The flat top of a tracked inspection robot is a rectangular frame on which users clamp their own equipment. This is one of its two lengthwise members.

- It fits between two crosswise members of 30 mm square tube, whose facing sides are 640 mm apart. Upper faces must be level.
- A corner post supports it over the last 20 mm at each end, which leaves 600 mm free. The post is 30 mm wide across the frame.
- The payload is 100 kg. At worst it all stands in the middle of one member, and a drop doubles it: 2,000 N.
- The upper face is the clamping face.
- Rain, -10 to 45 °C. The finished frame is powder-coated and baked.
- Yearly need: 300.

Clamps want a flat face and an open underside, and the neighbours are 30 mm square, so this is 30 × 30 tube in S235, sawn to 640 mm and welded at both ends.

The wall follows from the drop. 2,000 N in the middle of 600 mm gives 300 N m if I count the ends as free. With a 2 mm wall the section modulus is about 1,650 mm³ at the vent hole in mid-length, so the nominal stress is about 180 MPa, below the 235 at which the steel yields. The welded ends help further.

The upper face stays free of holes: users clamp where they like, and no rain gets in from above. As the welds seal the tube, a Ø5 vent goes into the underside at mid-length, for the air that expands in the coating oven.

The part in build123d (millimetres):

```python
"""Long rail."""

from build123d import *

FRAME_L = 700
RAIL, RAIL_WALL = 30, 2  # square tube of the top frame
TUBE_R = 3
VENT_D = 5  # under each tube that the welds close
LONG_RAIL_L = FRAME_L - 2 * RAIL
HANGING = (Align.CENTER, Align.CENTER, Align.MAX)
width = RAIL
height = RAIL
wall = RAIL_WALL
length = LONG_RAIL_L
vented = True
corner = TUBE_R

with BuildPart() as piece:
    with BuildSketch(Plane.YZ):
        RectangleRounded(width, height, corner)
        RectangleRounded(width - 2 * wall, height - 2 * wall, corner - wall, mode=Mode.SUBTRACT)
    extrude(amount=length / 2, both=True)
    if vented:
        Cylinder(VENT_D / 2, height, align=HANGING, mode=Mode.SUBTRACT)

result = piece.part
```
